Two hydraulic cylinders on the second link of a demolition arm are each held by one of these pins. The cylinder's eye is 60 mm wide, bushed for a 45 mm pin, and greased through the eye itself. On either side of it the arm has a boss bored 45 mm, which starts 31 mm from the eye's middle and ends at 77 mm.

The stronger cylinder pushes with 159 kN, thousands of times a day, with breaker shocks on top. The pin must neither turn nor creep out. For that, a 5 mm thick locking plate is screwed flat onto one boss, and its straight edge lies 16.5 mm from the pin's axis. The pin is fitted and drawn from one side, outdoors. 120 a year.

Half the thrust, 79.5 kN, passes from the eye to each boss. From the middle of half the eye to the middle of the boss is 39 mm, so the pin bends with 3.1 kNm. On a 45 mm shank that is about 350 MPa, repeated at every stroke. I choose 42CrMo4 with an induction hardened and ground surface. Since the grease comes through the eye, the shank needs no holes, and nothing weakens it where it bends most.

The shank is ground to 44.94 mm, so it slides in by hand. A head 61 mm across and 8 mm thick stops against one boss.

At the other end the pin stands out 13 mm and has a flat-bottomed slot, 6 mm wide and 6 mm deep on one side. The locking plate drops into it and stops both turning and creeping. The slot reaches only 0.5 mm into the boss, beyond the stressed length. A 2 mm chamfer on the tip finds the holes when the cylinder isn't quite in line.

CAD program (build123d, mm):

```python
"""Mid pin."""

import math
from build123d import *

RUN = 0.06  # off a pin or axle that runs in a bored hole
NIPPLE, NIPPLE_DEEP, GREASE_D = 10, 10, 9  # M10 x 1 for a grease nipple or line, and its drill
ARM2_IN = 55
ARM2_T = 12
PIN = 45
HEAD_T = 8
HEAD_RIM = 8
KEEPER_T = 5
KEEPER_DEPTH = 6
PIN_TAIL = 13
GREASE_DEPTH = 100
X = Vector(1, 0, 0)
Z = Vector(0, 0, 1)


def turned(profile):
    """A piece of revolution about z, from its (radius, z) profile."""
    with BuildPart() as part:
        with BuildSketch(Plane.XZ):
            add(Face(Wire.make_polygon(profile)))
        revolve(axis=Axis.Z)
    return part.part


def rod(diameter, start, way, length, mode=Mode.ADD):
    add(Solid.make_cylinder(diameter / 2, length, Plane(start, z_dir=way)), mode=mode)


def bore(diameter, start, way, length):
    rod(diameter, start, way, length, Mode.SUBTRACT)


def drill(diameter, start, way, depth):
    """A blind hole with the drill's point."""
    bore(diameter, start, way, depth)
    add(Solid.make_cone(diameter / 2, 0, diameter / 2 / math.tan(math.radians(59)), Plane(Vector(start) + Vector(way) * depth, z_dir=way)), mode=Mode.SUBTRACT)


def nipple_hole(start, way, depth):
    drill(GREASE_D, start, way, depth)
    bore(NIPPLE, start, way, NIPPLE_DEEP)


def block(low, high, mode=Mode.ADD):
    add(Solid.make_box(*(b - a for a, b in zip(low, high)), Plane(low)), mode=mode)


CROSS_HOLE = 5


def grease_way(top, diameter, depth):
    """A nipple's thread, a gallery along the pin and a cross hole."""
    nipple_hole(Z * top, -Z, depth)
    bore(CROSS_HOLE, (-diameter / 2, 0, top - depth + 6), X, diameter)


MID_HALF = ARM2_IN + ARM2_T + 10


def pin_profile(diameter, half):
    r, head, end = (diameter - RUN) / 2, diameter / 2 + HEAD_RIM, -half - PIN_TAIL
    return [(0, end), (r - 2, end), (r, end + 2), (r, half), (head, half), (head, half + HEAD_T - 2), (head - 2, half + HEAD_T), (0, half + HEAD_T)]


diameter = PIN
half = MID_HALF
greased = False

with BuildPart() as part:
    add(turned(pin_profile(diameter, half)))
    if greased:
        grease_way(half + HEAD_T, diameter, GREASE_DEPTH)
    block((-diameter, diameter / 2 - KEEPER_DEPTH, -half - KEEPER_T - 0.5), (diameter, diameter, -half + 0.5), Mode.SUBTRACT)

result = part.part
```
